- Joins a slider's inner nut block to the plate it moves outside, through a slit that a thin steel foil keeps covered.
- Datum: the nut block's top, z = 0, midway between its two dowels, x along the travel.
- Nut block: M4 threads at x = ±7.5 and ±21, and 4 mm dowels standing 3.5 mm proud at x = ±31, all on y = 0.
- Slider body: top at z = 4, slit 16 mm wide.
- Foil: 24 mm wide. It lies on the body beyond x = ±40 and may rise 7 mm between, but can't be cut.
- Foil's supports: a lifter 2.5 mm high at the centre, on a 3.8 mm peg 3 mm long, and four ears, 7.6 mm across and 3 mm thick, at (±27.5, ±13), flush with the top.
- Outer plate: 84 x 50 mm, underside at z = 12, M4 screws at (±35, ±19), 4 mm dowels at (±20, -19).
- Load: 162 N m about z and 36 N m about x, when stalled.
- Ten a year.

The foil can't be cut, so it has to pass through this piece while the load passes under it. I chose 7075-T6, milled with the top, the foil's way and all holes in one set-up, so that both dowel patterns agree.

A keel 15 mm wide stands on the nut block, with 0.5 mm to each side of the slit. Above it lies a plate of 84 x 50 x 7.5 mm with a 25 mm channel for the foil. Beyond 14 mm from the centre the channel is open right down to the keel. The foil comes up through one window, crosses the 28 mm link in the middle and goes down through the other.

That link alone joins the plate's two sides to the keel, and it is 8.5 mm deep at the keel and 4 mm beside it. The keel's dowels, 62 mm apart, take 162 / 0.062 = 2.6 kN each. Past the pins' chamfers they bear on about 4 x 3 mm of aluminium, at 218 MPa, well under the alloy's yield of about 500.

The keel itself is what needs that alloy. Where it leaves the link, 17 mm from each dowel, the same force bends it sideways with 2.6 kN x 17 mm = 44 N m. On a section 15 mm wide and 3.5 mm thick that is about 340 MPa, which 7075-T6 bears with a factor of nearly 1.5. In 6061-T6, which yields at about 275, it would be nearly a quarter over the yield, and a stall would bend the keel for good. Near the link the foil runs high enough for a thicker keel, but that would also take longer screws at x = ±21. The stronger alloy changes no shape, and at ten a year its price hardly counts.

The part in build123d (millimetres):

```python
"""Table, milled from 7075-T6. Its keel stands on the nut block, z = 0. The strip comes up through one window, passes over the link and goes down through the other."""

from build123d import *

CLEAR = {3: 3.4, 4: 4.5, 5: 5.5, 6: 6.6, 10: 11}
COUNTERSINK = {3: 6.8, 4: 9.1}
LEAD_IN = 0.5
PRESS = 0.02  # of a dowel in its reamed hole
NUT_BLOCK_TOP = 0
TABLE_L, TABLE_W, TABLE_Z, TABLE_T, TABLE_R = 84, 50, 4.5, 7.5, 2
TABLE_TOP = TABLE_Z + TABLE_T
KEEL_L, KEEL_W, KEEL_TOP, KEEL_BOLT, KEEL_DOWEL = 72, 15, 3.5, 21, 31  # the table's foot in the slit
CHANNEL_W, WINDOW_R = 25, 3.5  # the strip's way through the table
LINK_L, LINK_TOP, LINK_BOLT = 28, 8.5, 7.5  # the table's middle, which the strip passes over
KEEL_SCREWS, LINK_SCREWS = [[(side * x, 0, z) for side in (-1, 1)] for x, z in ((KEEL_BOLT, KEEL_TOP), (LINK_BOLT, LINK_TOP))]
TABLE_HOLES = [(x, y) for x in (-35, 35) for y in (-19, 19)]
DOWEL_D = 4
DOWEL_SLIP = 0.03
TABLE_DOWELS = [(-20, -19), (20, -19)]
PEG_D = 4
PEG_L = 3
EAR_X = 27.5
EAR_Y = 13
EAR_D = 8
EAR_T = 3
DOWN = (Align.CENTER, Align.CENTER, Align.MAX)


def hole(d, depth):
    Cylinder(d / 2, depth, align=DOWN, mode=Mode.SUBTRACT)


def lead_in(d, size=LEAD_IN):
    Cone(d / 2, d / 2 + size, size, align=DOWN, mode=Mode.SUBTRACT)


def countersunk(m, depth, sink=0):
    lead_in(CLEAR[m], (COUNTERSINK[m] - CLEAR[m]) / 2 + sink)
    hole(CLEAR[m], depth)


with BuildPart() as table:
    with BuildSketch(Plane.XY.offset(TABLE_Z)):
        RectangleRounded(TABLE_L, TABLE_W, TABLE_R)
    extrude(amount=TABLE_T)
    with BuildSketch(Plane.XY.offset(TABLE_Z)):
        RectangleRounded(KEEL_L, KEEL_W, TABLE_R)
    extrude(amount=NUT_BLOCK_TOP - TABLE_Z)
    with BuildSketch(Plane.XY.offset(KEEL_TOP)):
        with GridLocations(LINK_L + TABLE_L / 2, 0, 2, 1):
            RectangleRounded(TABLE_L / 2, CHANNEL_W, WINDOW_R)
    extrude(amount=TABLE_TOP - KEEL_TOP, mode=Mode.SUBTRACT)
    with Locations((0, 0, TABLE_TOP)):
        Box(TABLE_L, CHANNEL_W, TABLE_TOP - LINK_TOP, align=DOWN, mode=Mode.SUBTRACT)
        with GridLocations(2 * EAR_X, 2 * EAR_Y, 2, 2):
            hole(EAR_D, EAR_T)
        with Locations(*TABLE_HOLES):
            hole(4, TABLE_T)
        with Locations(*TABLE_DOWELS):
            hole(DOWEL_D - PRESS, TABLE_T)
    with Locations(*KEEL_SCREWS, *LINK_SCREWS):
        countersunk(4, LINK_TOP - NUT_BLOCK_TOP)
    with Locations((-KEEL_DOWEL, 0, KEEL_TOP), (KEEL_DOWEL, 0, KEEL_TOP)):
        hole(DOWEL_D + DOWEL_SLIP, KEEL_TOP - NUT_BLOCK_TOP)
    with Locations((0, 0, LINK_TOP)):
        hole(PEG_D, PEG_L + LEAD_IN)

result = table.part
```
